- Function: a cantilever that carries the horizontal arm of a small gantry, which moves sideways at 400 mm/s.
- Datum: z forward from the carriage's vertical face, y up from the arm's top face, x from the arm's middle; mm.
- Carriage: four clearance holes for M5, at x ±19, y 6 and 44.
- Arm: M4 threads in its top face at x 0, z 59.5, 154.5, 274.5 and 394.5. The arm is 60 wide and runs on forward.
- Cap: a 1.5 sheet closes the cantilever's front end, held by two M3 screws at x ±19, y 44.
- Room: a canopy's front flange hangs down at z 447, and a lamp at y 64. Two flat cables must run forward along the cantilever without being seen.
- Load: arm and rail, 3.2 kg at z 350; gripper with its load, 2 kg, anywhere up to z 676. The arm should sag by less than 0.1 where the support ends as the gripper travels.
- Dry room. 300 a year.

The root carries 11 Nm from the arm, 13 Nm from the gripper and about 3 Nm of its own weight, 27 Nm in all. Sag matters more than strength. The cables ask for a channel, so I draw a U section, 50 mm square and open upward, in 6063. One die gives channel, hollow legs and a flat base at once, and the piece is only sawn to 421.5 mm and drilled. It ends 26 mm short of the canopy's flange.

The legs are 13 mm wide with 7 × 24 mm hollows, which puts the metal near top and bottom. The section has about 316,000 mm⁴. The stress at the root is 27,000 × 27.9 / 316,000 = 2.4 MPa, and 20 N of gripper at its far end moves the support's tip by about 0.04 mm.

Solid corners of the legs take M5 threads, 18 mm deep, for the carriage's screws. At the front end the upper two corners take M3 threads, 10 mm deep, for the cap. Four M4 screws go down through the 6 mm base into the arm, with their heads hidden in the channel.

The model, in CadQuery:

```python
"""Support. The cantilever that carries the Y arm."""

import cadquery as cq

CLEAR = {2.5: 2.9, 3: 3.4, 4: 4.5, 5: 5.5, 6: 6.6, 8: 9}  # ISO 273 clearance holes

THIN = 1.52
DEPTH = 840
TOWER_BACK = DEPTH - THIN
PROFILE_V = 19
GUIDE_HIGH = 16
BEAM_Y = TOWER_BACK - PROFILE_V
X_PLATE = 10
X_PLATE_Y = BEAM_Y - PROFILE_V - GUIDE_HIGH - X_PLATE
SUPPORT, SUPPORT_FRONT = 50, 353
SUPPORT_LENGTH = X_PLATE_Y - SUPPORT_FRONT
SUPPORT_PORTS = [(x, y) for x in (-19, 19) for y in (6, 44)]
SUPPORT_SCREW_YS = [380, 500, 620, 715]

half = [(12, 6), (12, SUPPORT), (SUPPORT / 2, SUPPORT), (SUPPORT / 2, 0)]
support = (
    cq.Workplane("XY")
    .polyline(half + [(-x, y) for x, y in half[::-1]])
    .close()
    .extrude(SUPPORT_LENGTH)
    .edges("|Z and (<Y or >Y)")
    .fillet(1)
    .edges("|Z")
    .filter(lambda e: abs(e.Center().y - 6) < 0.01)
    .fillet(2)
)

pockets = (
    cq.Workplane("XY")
    .pushPoints([(-18.5, SUPPORT / 2), (18.5, SUPPORT / 2)])
    .rect(7, SUPPORT - 26)
    .extrude(SUPPORT_LENGTH)
    .edges("|Z")
    .fillet(2)
)
ports = cq.Workplane("XY").pushPoints(SUPPORT_PORTS).circle(5 / 2).extrude(18)
end_holes = (
    cq.Workplane("XY", origin=(0, 0, SUPPORT_LENGTH))
    .pushPoints([(x, y) for x, y in SUPPORT_PORTS if y > 20])
    .circle(3 / 2)
    .extrude(-10)
)
screw_holes = (
    cq.Workplane("XZ")
    .pushPoints([(0, X_PLATE_Y - y) for y in SUPPORT_SCREW_YS])
    .circle(CLEAR[4] / 2)
    .extrude(-6)
)

result = support.cut(pockets).cut(ports).cut(end_holes).cut(screw_holes)
```
